We need the plate to which a palletizing robot's grippers are screwed. Let z = 0 be the face that the gripper touches, with z upward.

Below, it must offer the ISO 9409-1-160-6-M10 pattern: six M10 on a 160 circle, a 100 mm centring recess and a 10 mm dowel hole.

Above is the output ring of a reducer: 140 across, its face at z 16, eight M10 threads on a 124 circle, the first 22.5 degrees from a gripper screw. A cable tube, 42 across, is pressed in on the axis from below. Its 48 mm collar is 3 thick and must stay clear of the gripper. The wrist's skirt surrounds everything at 240 mm diameter.

Load: 180 kg hung below, and 1,225 N m peak torque. Grippers are changed often, in dust. 120 a year.

Every feature here is round or on a circle, so this is a turned disc, 200 across and 20 thick. I use C45, because the threads and the dowel hole see many gripper changes.

On top, a 140 mm recess 4 deep fits over the reducer's ring and centres the plate. Underneath, the 100 mm recess is 6 deep, so the tube's 3 mm collar stays 3 mm clear of the plane of the gripper's face. A 42 mm bore between them holds the tube.

The eight reducer screws go in from below, inside the gripper's pattern. They are countersunk to lie flush in 16 mm of steel. At peak torque each has to pass 1,225/(8 x 0.062) = 2.5 kN. The six M10 threads run right through, and the dowel hole is reamed midway between two of them.

CAD program (build123d, mm):

```python
"""Tool flange."""

import math
from typing import NamedTuple
from build123d import *

FLANGE_DOWN = 125
PITCH = {3: 0.5, 4: 0.7, 5: 0.8, 6: 1, 8: 1.25, 10: 1.5, 12: 1.75, 16: 2, 20: 2.5, 24: 2}  # M24 has the fine pitch
CLEAR = {3: 3.4, 4: 4.5, 5: 5.5, 6: 6.6, 8: 9, 10: 11, 12: 13.5, 16: 17.5, 20: 22, 24: 26}
WRIST_SEAT = -60
FLANGE_D, FLANGE_T, FLANGE_PCD, FLANGE_PILOT = 200, 20, 160, 100  # ISO 9409-1-160-6-M10


class Reducer(NamedTuple):
    """A cycloidal reducer. z = 0 is its seat in the housing, and the output face lies toward +z."""
    pilot: float
    flange: float
    flange_t: float
    back: float
    out: float
    carrier: float
    case_screws: tuple  # circle, count, thread
    carrier_screws: tuple
    hollow: float
    dowel: float  # from the axis


RV50C = Reducer(182, 222, 25, 38, 49, 140, (204, 8, 10), (124, 8, 10), 42, 0)


def polar(r, degrees):
    return r * math.cos(math.radians(degrees)), r * math.sin(math.radians(degrees))


def circle(pcd, count, start=0, at=(0, 0)):
    return [(at[0] + x, at[1] + y) for x, y in (polar(pcd / 2, start + 360 * k / count) for k in range(count))]


def face(origin, out, x=(1, 0, 0)):
    """The plane of a face that looks toward `out`."""
    return Plane(origin, x_dir=x, z_dir=out)


def below(z, at=(0, 0)):
    return face((*at, z), (0, 0, -1))


def lathed(*profile):
    """The solid that a closed run of (diameter, z) sweeps about z."""
    with BuildPart() as part:
        with BuildSketch(Plane.XZ):
            Polygon(*[(d / 2, z) for d, z in profile], align=None)
        revolve(axis=Axis.Z)
    return part.part


def stepped(z, *steps, bore=False, edge=0.5):
    """The (diameter, z) run of a shaft or bore from z upward: steps are (diameter, length), and outer edges are chamfered."""
    run, sign = [], 1 if bore else -1
    for k, (d, long) in enumerate(steps):
        free = [not 0 <= n < len(steps) or sign * (steps[n][0] - d) > 2 * edge for n in (k - 1, k + 1)]
        run += [(d + 2 * sign * edge, z), (d, z + edge)] if free[0] else [(d, z)]
        z += long
        run += [(d, z - edge), (d + 2 * sign * edge, z)] if free[1] else [(d, z)]
    return run


class Turned(NamedTuple):
    outside: list
    inside: list = []

    def solid(self):
        return lathed(*self.outside, *(self.inside[::-1] or [(0, self.outside[-1][1]), (0, self.outside[0][1])]))


class Bores(NamedTuple):
    """Equal holes, seats or spot faces, which run from a face into the metal."""
    face: Plane
    at: list
    d: float
    depth: float
    lead: float = 0
    thread: str = ""  # "blind" or "through"

    @property
    def places(self):
        return [self.face.location * Pos(*xy) for xy in self.at]

    @property
    def mouths(self):
        return [place.position for place in self.places]

    def cutters(self):
        run = [(self.d + 2 * self.lead, 0), (self.d, -self.lead)] if self.lead else [(self.d, 0)]
        run, end = run + [(self.d, -self.depth)], -self.depth
        if self.thread == "blind":
            core, end = self.d - PITCH[self.d], end - 3 * PITCH[self.d]
            run += [(core, -self.depth), (core, end)]
        cutter = lathed((0, 0), *run, (0, end))
        return [place * cutter for place in self.places]


def tapped_through(on, at, d, depth):
    return Bores(on, at, d, depth, thread="through")


def countersunk(on, at, d, through):
    return Bores(on, at, CLEAR[d], through, (2.24 * d - CLEAR[d]) / 2)


def bore(*features):
    """Takes the features out of the part that is being built."""
    add([cutter for feature in features for cutter in feature.cutters()], mode=Mode.SUBTRACT)


def turned(profile, *holes):
    with BuildPart() as part:
        add(profile.solid())
        if holes:
            bore(*holes)
    return part.part


def screw_circle(pattern, at=(0, 0)):
    pcd, count, _ = pattern
    return circle(pcd, count, 180 / count, at)


FLANGE_FLOOR, FLANGE_SEAT = 6, FLANGE_DOWN + WRIST_SEAT - RV50C.out
TOOL_FLANGE = Turned(stepped(0, (FLANGE_D, FLANGE_T), edge=1),
                     stepped(0, (FLANGE_PILOT, FLANGE_FLOOR), (RV50C.hollow, FLANGE_SEAT - FLANGE_FLOOR), (RV50C.carrier, FLANGE_T - FLANGE_SEAT), bore=True))
TOOL_SCREWS = circle(FLANGE_PCD, 6)
TOOL_DOWEL = [polar(FLANGE_PCD / 2, 30)]
FLANGE_HOLES = [countersunk(below(0), screw_circle(RV50C.carrier_screws), 10, FLANGE_SEAT), tapped_through(below(0), TOOL_SCREWS, 10, FLANGE_T), Bores(below(0), TOOL_DOWEL, 10, FLANGE_T)]

result = turned(TOOL_FLANGE, *FLANGE_HOLES)
```
